- Hides and protects the joint where two fibre-board walls meet at a corner of an optical board.
- Datum: the vertical edge where the walls' outer faces would meet at 90°.
- On one face the joint between the walls runs 20.85 from that edge. The end wall stops 1 short of the other wall's face, so the corner itself is slightly open.
- Steel skins lie above and below, 51 apart, and overhang both faces by 4. The part must not stick out beyond them.
- It's glued on before the second skin is laid, and must not hold the skins apart.
- Knocks from chairs and trolleys; spilled water. Black, to match the walls.
- 1,200 a year.

Knocks and a sharp right angle suit a bent steel sheet: 1 mm DC01, laser-cut and folded once. Being 1 thick, it stays 3 inside the skins' edge.

Each leg is 60 long outside. On the face with the joint, that puts 38 of it beyond the joint line, so the cover is glued firmly to both walls and bridges the gap.

The height is 50.4, which leaves 0.3 to each skin; the cover can't prop them apart while the board cures. The bend has an inside radius of 1, equal to the thickness, and fits where the end wall stops short.

The flat blank is a plain rectangle. After tumbling to take off the burrs, it's powder coated black against water.

The model, in OpenSCAD:

```openscad
// Corner cover. The origin is the corner of the walls that it covers.

$fn = 96;

BOARD_T = 58;
TOP_T = 4;
BOTTOM_T = 3;
CORE_H = BOARD_T - TOP_T - BOTTOM_T;
COVER_LEG = 60;
COVER_T = 1;
COVER_R = 1;
COVER_GAP = 0.3;
COVER_H = CORE_H - 2 * COVER_GAP;

// Square with its upper right corner at the origin, and that corner rounded
module corner_square(leg, r) {
    hull() {
        translate([-r, -r]) circle(r);
        translate([-leg, -leg]) square([leg, leg - r]);
        translate([-leg, -leg]) square([leg - r, leg]);
    }
}

module angle() {
    difference() {
        translate([COVER_T, COVER_T]) corner_square(COVER_LEG, COVER_R + COVER_T);
        corner_square(COVER_LEG, COVER_R);
    }
}

module cover() {
    linear_extrude(COVER_H) angle();
}

cover();
```
